Design the rear cap that protects a motor's optical encoder from dust and knocks in a parcel. Depths run rearward from the joint with the rear bell; x across, y up.

- The bell has a locating ring 77.6 mm across and 1.5 mm high. A lug 13 mm wide at x = −8 runs from the ring up to y = 42.
- Inside are a board 72 mm across and a turning shaft that ends 15 mm deep on the axis.
- Six wires, together 11.1 mm wide, come down from the top at x = −8, 7 mm deep.
- They come from a cable hood, which keeps dust out of their way in. Its gasket seals on the cap's top, 44 mm wide about x = 0 and back to 12 mm deep.
- Four M3 x 20 pan-head screws enter 8 mm of thread in the bell at (−23, 38) and its quarter turns. Their heads must not stand out at the back.
- Outline: within 86 mm square, leaving the corners free for a driver that reaches M6 screws on a 69.6 mm square.
- Total depth no more than 22 mm.
- The surface may reach 95 °C. 12,000 a year.

A cup with pockets from both sides suits die casting, and A380 stands both the heat and the knocks. It needs only four drilled holes and paint.

- It is 19 mm deep with a 2.5 mm floor, which leaves 1.5 mm behind the shaft's end.
- The 78 mm room slips over the bell's ring with 0.2 mm a side. Its wall leans 2° and the outside 1°, so the casting leaves the die.
- A notch 7 mm deep in one corner of each side sinks a screw's head. That leaves 12 mm under the head, so a 20 mm screw reaches 8 mm into the bell.
- The wire notch is 14 mm wide and 9.5 mm deep. It passes the six wires and also takes the bell's lug, so no separate key is needed.
- Four blind pockets, 5.5 mm across, core out the corners that have no screw and keep thick lumps out of the casting.
- The rear edge is rounded by 1 mm.

CAD program (FreeCAD, mm):

```python
"""Encoder cover. z = 0 is the joint with the rear bell, and z points forward, so depths are negative."""

import math

import FreeCAD as App
import Part
from FreeCAD import Vector

FRAME = 86
LENGTH = 182
HALF = FRAME / 2
SIDE = 27.5  # half the width of a flat side
STEP = 32.5  # the step in each corner leaves room for an M6 socket head
STEP_CHAMFER = 3
SIDE_R = 2
STEP_R = 1.5
ROOT_R = 0.8
COVER_AT = -163
DRAFT = 1  # outer walls of castings and mouldings
CORE_DRAFT = 2  # inner walls of castings
PIN_DRAFT = 3  # the wire notch
CAST_R = 1  # inside corners of castings
LOBE_POCKET_D = 5.5  # cores out the corners
TIE_X = 23
TIE_Y = 38
COVER_L = LENGTH + COVER_AT
COVER_ROOM_D = 78
COVER_WALL = 2.5
COVER_EDGE_R = 1
COVER_NOTCH_DEEP = 7
COVER_NOTCH_R = 3.4
WIRE_NOTCH_W = 14
WIRE_NOTCH_DEEP = 9.5
SCREW_HOLE = 3.4
CABLE_Y = 8
Z_AXIS = Vector(0, 0, 1)
TIE_PLACES = [App.Rotation(Z_AXIS, 90 * k).multVec(Vector(TIE_X, TIE_Y, 0)) for k in range(4)]
COVER_SCREW_PLACES = [App.Rotation(Z_AXIS, 90 * k).multVec(Vector(-TIE_X, TIE_Y, 0)) for k in range(4)]


def lean(height, angle):
    """How far a drafted wall leans over its height."""
    return abs(height) * math.tan(math.radians(angle))


def outline(corners, z, inset=0):
    """A wire at height z through counterclockwise corners (x, y) or (x, y, radius), moved inwards by inset."""
    points = [Vector(corner[0], corner[1], z) for corner in corners]
    spans = []
    for i, corner in enumerate(corners):
        before = (points[i] - points[i - 1]).normalize()
        after = (points[(i + 1) % len(points)] - points[i]).normalize()
        # normals of the two sides, pointing into the outline
        n1 = Vector(-before.y, before.x, 0)
        n2 = Vector(-after.y, after.x, 0)
        miter = (n1 + n2) * (1 / (1 + n1.dot(n2)))
        if len(corner) == 2:
            spans.append([points[i] + miter * inset])
            continue
        # the radius is negative in an inside corner
        radius = corner[2] if before.cross(after).z > 0 else -corner[2]
        centre = points[i] + miter * radius
        middle = (n1 + n2).normalize()
        spans.append([centre - n * (radius - inset) for n in (n1, middle, n2)])
    edges = []
    for i, span in enumerate(spans):
        edges.append(Part.LineSegment(spans[i - 1][-1], span[0]).toShape())
        if len(span) == 3:
            edges.append(Part.Arc(*span).toShape())
    return Part.Wire(edges)


def drafted(corners, start, end, angle):
    """The outline at z = start, narrowing by the draft angle up or down to z = end."""
    return Part.makeLoft([outline(corners, start), outline(corners, end, lean(end - start, angle))], True, True)


def body_corners():
    """The body's outline: four flat sides with a step in each corner."""
    quarter = [(HALF, SIDE, SIDE_R), (STEP, SIDE, ROOT_R), (STEP, STEP - STEP_CHAMFER, STEP_R), (STEP - STEP_CHAMFER, STEP, STEP_R), (SIDE, STEP, ROOT_R), (SIDE, HALF, SIDE_R)]
    corners = []
    for _ in range(4):
        corners += quarter
        quarter = [(-y, x, radius) for x, y, radius in quarter]
    return corners


def wire_notch():
    """The encoder wires' way up into the hood"""
    left, right = -CABLE_Y - WIRE_NOTCH_W / 2, -CABLE_Y + WIRE_NOTCH_W / 2
    low, high = HALF - WIRE_NOTCH_DEEP, HALF + WIRE_NOTCH_DEEP
    return drafted([(left, low), (right, low), (right, high), (left, high)], 0, -WIRE_NOTCH_DEEP, PIN_DRAFT)


floor = COVER_WALL - COVER_L
seat = COVER_NOTCH_DEEP - COVER_L

cover = drafted(body_corners(), 0, -COVER_L, DRAFT)
cover = cover.makeFillet(COVER_EDGE_R, [e for e in cover.Edges if abs(e.CenterOfMass.z + COVER_L) < 1e-4])

# room for the encoder, and pockets that core out the corners
room = Part.makeCone(COVER_ROOM_D / 2 - lean(floor, CORE_DRAFT), COVER_ROOM_D / 2, -floor, Vector(0, 0, floor))
room = room.makeFillet(2 * CAST_R, [e for e in room.Edges if abs(e.CenterOfMass.z - floor) < 1e-4])
cover = cover.cut(room)
for place in TIE_PLACES:
    pocket = Part.makeCone(LOBE_POCKET_D / 2 - lean(floor, CORE_DRAFT), LOBE_POCKET_D / 2, -floor, place + Vector(0, 0, floor))
    cover = cover.cut(pocket)

# a notch in one corner of each side sinks a screw's head
right = COVER_NOTCH_R - TIE_X
low = TIE_Y - COVER_NOTCH_R
left = right - 4 * COVER_NOTCH_R
high = low + 4 * COVER_NOTCH_R
notch = drafted([(x, y, COVER_NOTCH_R) for x, y in [(left, low), (right, low), (right, high), (left, high)]], -COVER_L, seat, CORE_DRAFT)
for k in range(4):
    cover = cover.cut(notch.rotated(Vector(0, 0, 0), Z_AXIS, 90 * k))

cover = cover.cut(wire_notch())
for place in COVER_SCREW_PLACES:
    cover = cover.cut(Part.makeCylinder(SCREW_HOLE / 2, COVER_L + 2, place - Vector(0, 0, COVER_L + 1)))

result = cover
Part.show(result)
```
